Needed: an end piece that lets a light sensor arm screw onto a bought spring base on a seabed crawler.

- The arm is square aluminium tube, 25 × 25 mm with 2 mm walls and a 4 mm radius on its outside corners. Datum: its inner end.
- The base offers a stainless steel M12 stud, 26 mm long, on the arm's axis. A jam nut 6 mm thick goes on first.
- An electrode hangs from the arm's far end and must point straight down, so the arm has to be locked at any angle about the stud.
- When the arm meets a stone it passes up to 25 N m to the stud, in any direction.
- The piece must not stand out beyond the tube, where it could catch weed or line.
- Sea water, with the arm flooded.
- Four a year.

The tube's 2 mm walls can't hold a thread, so a solid block closes its end. I saw a 25 mm length from 25 × 25 mm 6061 bar. Its four flats are flush with the tube's, and it is welded to it round the joint, like to like. Left square, its long edges would stand out 1.7 mm beyond the tube's rounded corners and could catch weed or line. So I round them to 4 mm over the whole length before welding, and have the weld dressed flush.

The M12 thread goes right through. With the jam nut on, 20 mm of stud is left for the block: 1.7 diameters, enough in aluminium for 25 N m. The remaining 5 mm means the stud never bottoms, so the arm can be turned until the electrode hangs straight and then locked by the nut. A blind hole might stop it at the wrong angle.

In sea water the stainless stud would corrode the aluminium round it, so thread and nut face are coated with insulating paste before the arm is screwed on.

Outside the thread 6.5 mm of metal remains on each side. One saw cut, four rounded edges, one drilled and tapped hole in a jig, and the piece is ready to weld.

CAD program (CadQuery, mm):

```python
"""Whisker boss: the end piece of the sensor arm. Its face toward the jam nut is z = 0; the tube's inner end, the brief's datum, is at z = 25."""

import cadquery as cq

WHISKER_BOSS_L = 25
WHISKER_BOSS_R = 4  # its long edges are rounded like the tube's corners; the weld between them is dressed flush

w, h = 25, 25
d = 12

result = (
    cq.Workplane("XY")
    .box(w, h, WHISKER_BOSS_L, centered=(True, True, False))
    .edges("|Z")
    .fillet(WHISKER_BOSS_R)
    .faces(">Z")
    .workplane(origin=(0, 0, WHISKER_BOSS_L))
    .hole(d)
)
```
